When a delivery robot is lifted, its sprung drive wheels drop until something ends their travel quietly. Each wheel's carrier slides on two upright 12 mm rods that stand on a flat base plate. Taking the plate's top as datum, the carrier's underside is at 19 mm in mid stroke and must stop 15 mm lower. The carrier has a 14 mm hole round each rod and is 30 mm wide there. A hanging wheel unit weighs 40 N and its two springs add 14 N each, shared by two stops. The stop must stay down on the plate by itself. Dust and mop water get in. We need 800 a year.

The gap left at full droop is 19 - 15 = 4 mm, so the stop is a plain ring cut from 4 mm natural rubber sheet. Rubber takes the knock without a clack, and a flat ring needs no mould.

The bore is 11.6 mm, which grips the 12 mm rod and keeps the ring in place without glue. The outside is 24 mm, inside the carrier's 30 mm width. Only the ring outside the carrier's 14 mm hole bears, about 298 mm². Each stop carries (40 + 28) / 2 = 34 N, or 0.11 MPa, so the rubber barely sinks and the stroke stays close to 15 mm.

The model, in build123d:

```python
"""Droop stop."""

from math import hypot
from build123d import *

ROD_D = 12
STOP_T = 4


def corner(face, at, radius):
    """The face with the corner nearest to this point rounded."""
    return face.fillet_2d(radius, [min(face.vertices(), key=lambda v: hypot(v.X - at[0], v.Y - at[1]))])


def polygon(points):
    """A face through points (x, y), or (x, y, radius) where the corner is round."""
    face = Face(Wire.make_polygon([p[:2] for p in points]))
    face = face if face.normal_at().Z > 0 else Face(Wire.make_polygon([p[:2] for p in points[::-1]]))
    for p in points:
        if len(p) > 2:
            face = corner(face, p, p[2])
    return face


def turned(profile):
    """A solid of revolution about z through points (radius, z)."""
    with BuildPart() as part:
        with BuildSketch(Plane.XZ):
            add(polygon(profile))
        revolve(axis=Axis.Z)
    return part.part


d = 24
bore = ROD_D - 0.4
z0 = 0
z1 = STOP_T

result = turned([(bore / 2, z0), (d / 2, z0), (d / 2, z1), (bore / 2, z1)])
```
